The lower half of a belt guard, for the wheel drives of an indoor walking trainer: 20 a year.

The drive sits on an upright aluminium plate, 8 mm thick and 200 mm wide, with its lower edge 25 mm above the floor. That edge has two M4 threads, 40 mm to each side of the plate's middle and central in its thickness. Heights are from the floor, widths from the plate's middle, depths from its belt-side face. The belt and two pulleys fill depths 1 to 29, reach ±94 in width and come down to height 29. A tension roller sits at width 0, height 46; a collar on its axle, 17 mm across, reaches depth 34.5. Its 6 mm axle end sticks out to depth 46 and must be free to move 6 mm up or down. An M4 screw from above, at depth 42.5, sets it and needs a thread near height 64; it pushes with up to 40 N.

The upper guard starts at height 100.3 and is 150 mm wide; the belt passes up into it. Stay 15 mm off the floor and within depth 50. The guard must come off with the belt in place.

A tray with a slot, a lug and a stepped top would need a costly mould for 20 a year, so I print it in PA12 powder, which needs no supports. Walls are 3 mm.

It is 200 mm wide, as the plate is, and 38 mm deep. Inside, that leaves about 3 mm beside the belt, 7 mm below its lowest point, 6 mm behind the pulleys and 0.5 mm behind the axle's collar, which doesn't turn. Over a level floor the roller could be set only 4 mm lower before the belt rubs, 2 mm short of the travel asked for. So the middle 50 mm of the floor lies 3 mm deeper, which leaves 1 mm under the belt with the roller at its lowest. On both sides of that the belt rises toward its pulleys and clears the higher floor. The top is open for 144 mm under the upper guard, and roofed on both sides of it.

A slot 7 mm wide and 18 mm long lets the axle end move its 6 mm each way. Above it stands a lug, 24 × 8 mm, with a 5.6 mm hole for a heat-set M4 insert, since a thread cut in nylon would wear with repeated adjustment. Common M4 inserts need that size; 5 mm would be too tight. The lug stands out 10 mm, to depth 48, and so keeps 2.7 mm of nylon in front of the hole; at 9 mm it would keep only 1.7.

Two tongues reach under the plate, and each takes an M4 screw from below. There is none between them, where it would catch the belt when the roller is low; the gap left under the plate is 3 mm high, too low for a finger. Without its screws the pan pulls straight off, past the belt. Its underside lies 22 mm above the floor, the screw heads about 20, and the deeper middle 19.

The model, in OpenSCAD:

```openscad
// Belt pan. Heights run along z from the floor, widths along y; the plate's belt-side face lies at x = -82, and depths run from it toward -x.

$fn = 96;

PLATE_T = 8;
INNER_X = -74;
PLATE_HALF = 100;
HEAD_HALF = 75;
INNER_BOTTOM = 25;
COVER_DEPTH = 38;
COVER_WALL = 3;
COVER_SPLIT = 100;
LOW_ROLLER_Z = 46;
ROLLER_TRAVEL = 6;
// the lug: its middle above the roller, its length, its height
JACK_RISE = 18;
JACK_L = 24;
JACK_W = 8;
INSERT_HOLE = 5.6;  // for a common heat-set M4 insert
// the middle of the floor lies lower, for the belt when its roller is at its lowest
DROP = 3;
DROP_HALF = 25;
CLEAR_M4 = 4.5;
eps = 0.01;

BELT_X = INNER_X - PLATE_T;  // the plate's face toward the belt
back = BELT_X - COVER_DEPTH;
bottom = INNER_BOTTOM - COVER_WALL;

// Extrudes a profile (y, z) from x[0] to x[1].
module along_x(x) {
    translate([x[0], 0, 0])
        rotate([90, 0, 90])
            linear_extrude(x[1] - x[0])
                children();
}

module block(x, y, z) {
    translate([x[0], y[0], z[0]])
        cube([x[1] - x[0], y[1] - y[0], z[1] - z[0]]);
}

// A rectangle about the middle, from z[0] to z[1].
module band(half, z) {
    translate([-half, z[0]])
        square([2 * half, z[1] - z[0]]);
}

// The same with its lower corners rounded.
module trough(half, z, radius) {
    hull() {
        for (s = [-1, 1])
            translate([s * (half - radius), z[0] + radius])
                circle(radius);
        band(half, [z[0] + radius, z[1]]);
    }
}

module shell() {
    along_x([back, BELT_X]) {
        trough(PLATE_HALF, [bottom, COVER_SPLIT], 7);
        band(DROP_HALF + COVER_WALL, [bottom - DROP, bottom + eps]);
    }
}

module room() {
    along_x([back + COVER_WALL, BELT_X + eps]) {
        trough(PLATE_HALF - COVER_WALL, [INNER_BOTTOM, COVER_SPLIT - COVER_WALL], 4);
        band(DROP_HALF, [INNER_BOTTOM - DROP, INNER_BOTTOM + eps]);
        band(HEAD_HALF - COVER_WALL, [COVER_SPLIT - COVER_WALL - eps, COVER_SPLIT + eps]);
    }
}

// no tongue in the middle, where it would catch the belt as the pan comes off
module tongues() {
    for (y = [[-50, -DROP_HALF], [DROP_HALF, 50]])
        block([BELT_X - 1, INNER_X + 2], y, [bottom, INNER_BOTTOM]);
}

module pan_screws() {
    for (s = [-1, 1])
        translate([INNER_X - PLATE_T / 2, s * 40, bottom - eps])
            cylinder(d = CLEAR_M4, h = COVER_WALL + 2 * eps);
}

// On the back of the cover: a slot for the roller's axle and a lug for its jack screw.
module axle_slot(width = 7) {
    reach = ROLLER_TRAVEL + 3;
    along_x([back - eps, back + COVER_WALL + eps])
        hull()
            for (s = [-1, 1])
                translate([0, LOW_ROLLER_Z + s * (reach - width / 2)])
                    circle(d = width);
}

module jack_lug() {
    along_x([back - JACK_W - 2, back + eps])
        translate([0, LOW_ROLLER_Z + JACK_RISE])
            offset(r = 1.5) offset(delta = -1.5)
                square([JACK_L, JACK_W], center = true);
}

module jack_hole() {
    translate([back - JACK_W / 2 - 0.5, 0, LOW_ROLLER_Z + JACK_RISE - JACK_W / 2 - eps])
        cylinder(d = INSERT_HOLE, h = JACK_W + 2 * eps);
}

module pan() {
    difference() {
        union() {
            difference() {
                shell();
                room();
            }
            tongues();
            jack_lug();
        }
        pan_screws();
        axle_slot();
        jack_hole();
    }
}

pan();
```
